A lithium cell lies loose under the deck of a small toy quadcopter. I need something below it that holds it up against the deck with a gentle push of around 2 N, and stops it sliding sideways onto its own leads.

Datum: the roof of the box under the cell, at its centre. The cell's flat underside is 5.5 mm up and measures 42 mm along x by 23.5 mm along y. Two strips stand on the roof on either side, 4 mm high, with inner faces at x = ±8.1. The roof has a recess in the middle, 14 × 26 mm and 1 mm deep, the longer side along y.

The cell may swell downward by up to 1.5 mm with age, and must not be pressed hard or cut. It comes out for replacement. Quantity: 80,000 a year.

A soft block can push, locate and give way at once, so this is a piece of self-adhesive EPDM sponge, cut from strip on a steel-rule die. It sticks to the cell and comes out with it.

It is 16.5 mm wide in a 16.2 mm gap. That light wedge between the strips keeps the cell from sliding along x towards its leads. At 6.5 mm high it is squeezed by 1 mm where it bears on the roof beside the recess, and it just reaches the recess's floor. I estimate about 2 N from that, to be tested with the chosen sponge. If the cell swells by 1.5 mm, the sponge still has 4 mm left over the roof and yields.

The length of 18 mm stays inside the cell's 23.5 mm width. The corners have a 1 mm radius.

The model, in FreeCAD:

```python
"""Cell pad, not yet squeezed. Its foot is at z = 0, on the recess's floor, 1 mm below the roof."""

import FreeCAD as App
import Part
from FreeCAD import Vector

PAD_W, PAD_L, PAD_T, PAD_CORNER = 16.5, 18, 6.5, 1  # sponge under the cell: wedged between the two strips, it keeps the cell against the deck and from sliding onto its leads

pad = Part.makeBox(PAD_W, PAD_L, PAD_T, Vector(-PAD_W / 2, -PAD_L / 2, 0))
corners = [e for e in pad.Edges if abs(e.CenterOfMass.z - PAD_T / 2) < 1e-6]
result = pad.makeFillet(PAD_CORNER, corners)

Part.show(result)
```
